An electric cylinder hangs from its machine by this piece, which also guides the rod. Datum: its seat on the barrel, z forward.

- Barrel: 62 mm square, bore 50 H7, M6 threads 18 mm deep on a 48 mm square for M6 × 25 screws. A 3 mm dowel clocks the joint, 26 mm sideways and 14 mm down.
- Machine: in front, with a 50 mm seat for a pilot 3 mm high and four M8 bolts at 81 mm vertically by 45 mm.
- Rod: 30 mm, in a bought bush 34 mm outside and 20 mm long, with a wiper 38 mm outside, 5 mm wide, whose lip stands 1.5 mm further out.
- A polyurethane stop ring, 36 × 42 × 9 mm, must stay at z −13 to −4. The piston may squeeze it by 5 mm.
- Load: 5 kN either way.
- Room: 110 × 90 mm across, 25 mm forward of the datum.
- Workshop dust; 1,200 a year.

The bolts lie further from the axis than the barrel's screws, so 5 kN bends the plate. Half of it acts over 16.5 mm, giving 41 N m. At 17 mm thick, with 24 mm of width left across the wiper groove, stress is 36 MPa. That is low for 6061-T6, milled and anodised.

The plate is 100 × 62 mm, as wide as the barrel. The barrel spigot and bush seat are cut in one set-up, so the rod runs true to the bore. The 50 mm pilot and wiper groove follow from the front.

The bush is longer than the plate is thick, so its rear end sits in a boss reaching z −8. The boss is 37 mm across, and the stop ring, 36 mm inside, is stretched over it. That holds the ring without glue and leaves 5 mm before the piston meets metal. Counterbores 6.5 mm deep sink the M6 heads below the mounting face.

The part in OpenSCAD (millimetres):

```openscad
// Front flange.

$fn = 192;
eps = 0.01;

SIDE = 62;
EDGE = 0.5;  // edge break and lead-in
SEAM = 0.3;  // small edge break
BORE = 50;  // H7 in the barrel
SPIGOT_D = BORE - 0.04;
TIE_SQUARE = 48;
TIE_CLEAR = 6.6;
TIE_CBORE = 11;
DOWEL_D = 3;
DOWEL_L = 10;
DOWEL_PRESS = 2.98;
BARREL_DOWEL = [26, -14];
DOWEL_HOLE = DOWEL_L / 2 + 1;
DOWEL_DRILL = DOWEL_D - 0.2;
POINT = 140;  // carbide drills
FLANGE_H = 100;
FLANGE_T = 17;
FLANGE_R = 4;
PILOT_D = 50;
PILOT_L = 3;
MOUNT_X = 45;  // the frame's mounting pattern
MOUNT_Y = 81;
MOUNT_D = 9;
FLANGE_SPIGOT = 4;
FLANGE_CBORE = 6.5;
BOSS_D = 37;  // holds the bush's rear end, and the front bumper is stretched over it
BOSS_L = 4;
BUSH_D = 34;  // H7 seat
BUSH_L = 20;
BUSH_STOP = 31;
BUSH_Z = -FLANGE_SPIGOT - BOSS_L;
WIPER_D = 38;  // groove of a 30 x 38 x 5 / 6.5 wiper
WIPER_W = 5;
WIPER_LIP = 1.5;
WIPER_MOUTH = 34;
WIPER_Z = FLANGE_T + PILOT_L - WIPER_LIP - WIPER_W;

function corners(width, height) =
    [for (c = [[1, 1], [-1, 1], [-1, -1], [1, -1]]) [c[0] * width / 2, c[1] * height / 2]];

TIES = corners(TIE_SQUARE, TIE_SQUARE);
MOUNTS = corners(MOUNT_X, MOUNT_Y);

rear = -FLANGE_SPIGOT;
front = FLANGE_T + PILOT_L;

// A round piece, revolved from [diameter, z] points.
module revolved(points) {
    rotate_extrude()
        polygon([for (p = points) [p[0] / 2, p[1]]]);
}

// Length of a drill's point.
function cone(d) = d / 2 / tan(POINT / 2);

// A stepped hole that runs from its mouth toward -z: [diameter, depth] steps.
module hole(steps) {
    last = steps[len(steps) - 1];
    revolved([
        [0, eps],
        [steps[0][0] + 2 * (SEAM + eps), eps],
        for (i = [0 : len(steps) - 1])
            each [
                [steps[i][0], i == 0 ? -SEAM : -steps[i - 1][1]],
                [steps[i][0], -steps[i][1]]
            ],
        [0, -last[1] - cone(last[0])]
    ]);
}

module dowel_seat() {
    hole([[DOWEL_PRESS, DOWEL_HOLE], [DOWEL_DRILL, DOWEL_HOLE + 1]]);
}

// A through hole with both mouths broken.
module mount_hole() {
    mouth = MOUNT_D + 2 * (SEAM + eps);
    revolved([
        [0, -eps], [mouth, -eps], [MOUNT_D, SEAM],
        [MOUNT_D, FLANGE_T - SEAM], [mouth, FLANGE_T + eps], [0, FLANGE_T + eps]
    ]);
}

module outline(inset = 0) {
    offset(r = FLANGE_R - inset)
        square([SIDE - 2 * FLANGE_R, FLANGE_H - 2 * FLANGE_R], center = true);
}

module plate() {
    hull() {
        linear_extrude(FLANGE_T)
            outline(SEAM);
        translate([0, 0, SEAM])
            linear_extrude(FLANGE_T - 2 * SEAM)
                outline();
    }
}

module spigots() {
    revolved([
        [0, BUSH_Z], [BOSS_D - 2 * EDGE, BUSH_Z], [BOSS_D, BUSH_Z + EDGE], [BOSS_D, rear],
        [SPIGOT_D - 2 * EDGE, rear], [SPIGOT_D, rear + EDGE], [SPIGOT_D, eps], [PILOT_D, eps],
        [PILOT_D, front - EDGE], [PILOT_D - 2 * EDGE, front], [0, front]
    ]);
}

// Bush seat, its stop and the wiper groove.
module bore() {
    revolved([
        [0, BUSH_Z - eps], [BUSH_D + 2 * (EDGE + eps), BUSH_Z - eps], [BUSH_D, BUSH_Z + EDGE],
        [BUSH_D, BUSH_Z + BUSH_L], [BUSH_STOP, BUSH_Z + BUSH_L],
        [BUSH_STOP, WIPER_Z], [WIPER_D, WIPER_Z], [WIPER_D, WIPER_Z + WIPER_W],
        [WIPER_MOUTH, WIPER_Z + WIPER_W], [WIPER_MOUTH, front - EDGE],
        [WIPER_MOUTH + 2 * (EDGE + eps), front + eps], [0, front + eps]
    ]);
}

difference() {
    union() {
        plate();
        spigots();
    }
    bore();
    for (p = MOUNTS)  // mounting holes, 81 x 45
        translate(p)
            mount_hole();
    for (p = TIES)
        translate([p[0], p[1], FLANGE_T])
            hole([[TIE_CBORE, FLANGE_CBORE], [TIE_CLEAR, FLANGE_T + eps]]);
    translate(BARREL_DOWEL)
        rotate([180, 0, 0])
            dowel_seat();
}
```
